Fixtures of up to 2,268 kg are bolted to the top of a welding positioner. This piece is the working surface.

- At least 800 mm square, flat, and bare for welding current.
- Fixtures locate in a 105 mm bore at the centre.
- M20 or 3/4 inch bolts hold them on the four diagonals, anywhere from 150 to 500 mm out. With four bolts at 400 mm, the worst is pulled with 12 kN.
- Below, on each diagonal, a steel channel supports it from 70 to 592 mm out. The channel is 76.2 mm wide, open upward, 63.5 mm wide inside and 35 mm deep.
- A disc 41 mm lower is held by six M20 countersunk screws with 40.3 mm heads, on a 572 mm circle starting at 30° from the piece's side. They are driven from above after this piece is in place.
- Spatter and hammer blows are daily use. Annual need: 60.

The plate is 914 mm square with 38 mm corner radii, in S355. Its outline is plasma-cut from 25.4 mm stock. Once it is welded to the channels, the face is milled down to 18.5 mm; the allowance removes the welding distortion. Slots and centre bore are milled in the same set-up, square to the face.

Each diagonal has a 22 mm slot from 110 to 586 mm out. It lies over the open channel, so nuts slide underneath and any bolt radius between its ends is possible. The lips beside the slot are the weak place. Half of 12 kN, 19 mm from the channel's wall, bends about 67 mm of lip: 6,000 × 19/(67 × 18.5²/6) is 30 MPa.

Six 50 mm holes let the disc's screws and their key through. They leave 38 mm of plate beside the slots. The face stays unpainted for the current.

The part in FreeCAD (millimetres):

```python
"""Table plate."""

import FreeCAD as App
import Part
from FreeCAD import Vector
from math import cos, radians, sin


def polar(radius, angle, centre=(0, 0)):
    return (centre[0] + radius * cos(radians(angle)), centre[1] + radius * sin(radians(angle)))


def circle_of(count, radius, first=0, centre=(0, 0)):
    return [polar(radius, first + 360 * k / count, centre) for k in range(count)]


def rounded_box(length, width, height, corner, x=0):
    """Box centred on (x, 0), standing on z = 0, with rounded upright edges."""
    box = Part.makeBox(length, width, height, Vector(x - length / 2, -width / 2, 0))
    upright = [e for e in box.Edges if e.BoundBox.ZLength > height / 2]
    return box.makeFillet(corner, upright)


TABLE_W = 914
TABLE_T = 18.5
TABLE_CORNER = 38
PILOT_D, ACCESS_D, SLOT_W, SLOT_FROM, SLOT_TO, SLOT_CORNER = 105, 50, 22, 110, 586, 4  # slots for M20 or 3/4 inch bolts
SLOT_ANGLES = (45, 135, 225, 315)
TABLE_PCD = 572
TABLE_SCREWS = circle_of(6, TABLE_PCD / 2, 30)

table = rounded_box(TABLE_W, TABLE_W, TABLE_T, TABLE_CORNER)
table = table.cut(Part.makeCylinder(PILOT_D / 2, TABLE_T))
for x, y in TABLE_SCREWS:
    table = table.cut(Part.makeCylinder(ACCESS_D / 2, TABLE_T, Vector(x, y, 0)))
slot = rounded_box(SLOT_TO - SLOT_FROM, SLOT_W, TABLE_T, SLOT_CORNER, (SLOT_FROM + SLOT_TO) / 2)
for angle in SLOT_ANGLES:
    table = table.cut(slot.rotated(Vector(0, 0, 0), Vector(0, 0, 1), angle))

result = table
Part.show(result)
```
